A robot's slide-in battery needs something to slide and rest on. It weighs 11.5 kg and is 274 mm wide and 180 mm long. It goes in from the rear until its front face is 2 mm behind a steel cross wall.

Take the top of the steel chassis floor and the rear face of that wall as datum. The battery's flat underside must lie 23 mm above the floor, because on its way in it passes over a rim 21.5 mm high. The floor ends 204 mm behind the wall. Two of your parts, 200 mm apart, share the load, about 56 N each. The battery comes out only for service, in a dry building.

Volume: 400 pieces a year.

This is a plain rail, and the load of 56 N doesn't size it. Height does: 23 mm puts the battery 1.5 mm above the rim that it has to cross.

I make it from 8 mm S355 plate, cut by laser and welded on edge to floor and wall, then powder-coated with the chassis. Standing the plate on edge turns a cut contour into the sliding face, so its height comes straight from the laser and needs no machining.

It is 179 mm long. Starting at the wall, it carries the battery over all but its last 3 mm and stops 25 mm short of the floor's end. There are no holes and no bends.

The model, in CadQuery:

```python
"""Battery runner, drawn lying on its side: y points up from the chassis floor at y = 0, and x runs rearward from the wall at x = -89.5."""

import cadquery as cq

CLEARANCE = 24
BASE_T = 8
RIB_T = 8
FLOOR = CLEARANCE + BASE_T
REAR_CASTOR = (228, 326)
TOWER_AFT = 78
REAR_WALL_Y = REAR_CASTOR[1] - TOWER_AFT
BATTERY = (274, 180, 106)
BATTERY_Z = 55
BATTERY_PLAY = 2
BATTERY_Y = REAR_WALL_Y + BATTERY_PLAY + BATTERY[1] / 2
EAR_T = 3
UPRIGHT_Y = BATTERY_Y + BATTERY[1] / 2 - EAR_T
half = (UPRIGHT_Y - REAR_WALL_Y) / 2
height = BATTERY_Z - FLOOR

result = cq.Workplane("XY").box(2 * half, height, RIB_T, centered=(True, False, False))
```
